Turning this piece by 90° opens or shuts a 10 mm passage at 25 bar. Taking its centre as datum, with the pipe along x and the stem along z, two soft seats 11 mm in bore press on it from either side; they are dished to a radius of 8.955 mm and should be squeezed there by 0.045 mm, and they touch it out to 12.9 mm in diameter. A stem drives it from above with up to 2 N m through a flat tang 2.92 mm thick and 9.3 mm long, whose foot is at z = 6.7 and which stands across the pipe when the valve is open. When shut, line pressure of about 283 N must be able to push it on to the downstream seat without loading the stem. The fluid is air at -20 to 80 °C, or water from above freezing to 80 °C. Yearly need: 200,000.

The seats fix the sphere: 8.955 + 0.045 gives a radius of 9 mm. I turn it from C360 brass bar in one chucking, then polish and chrome plate it, since a rough surface would wear the soft seats.

The bore is 10 mm, to match the passage. Its lips are rounded to R0.3 and end at 10.97 mm, just inside the seats' 11 mm bore, so no edge rests on a seat when the valve is open.

The tang's slot is 3 mm wide and runs right across the top. It lies along the pipe when shut, so the ball slides on the tang towards the downstream seat. Its floor, at z = 6.5, is 0.2 mm below the tang and leaves 1.5 mm of metal over the bore. A deeper slot would cut into the seats' contact, which reaches about 6.5 mm from the axis.

The model, in CadQuery:

```python
"""Ball."""

import math
import cadquery as cq

BALL_D, BORE, LIP_R = 18, 10, 0.3
SLOT_W, SLOT_Z = 3, 6.5

# Centre of the lip's arc, and the point where it runs into the ball
lip_y = BORE / 2 + LIP_R
lip_x = math.sqrt((BALL_D / 2 - LIP_R) ** 2 - lip_y**2)
k = (BALL_D / 2) / (BALL_D / 2 - LIP_R)

ball = (
    cq.Workplane("XY")
    .moveTo(-lip_x, BORE / 2)
    .lineTo(lip_x, BORE / 2)
    .tangentArcPoint((lip_x * k, lip_y * k), relative=False)
    .threePointArc((0, BALL_D / 2), (-lip_x * k, lip_y * k))
    .tangentArcPoint((-lip_x, BORE / 2), relative=False)
    .close()
    .revolve(360, (0, 0, 0), (1, 0, 0))
)

# The slot lies along the pipe when shut, so that the ball floats on to the downstream seat
slot = (
    cq.Workplane("XY")
    .workplane(offset=SLOT_Z)
    .rect(SLOT_W, BALL_D)
    .extrude(BALL_D / 2)
)

result = ball.cut(slot)
```
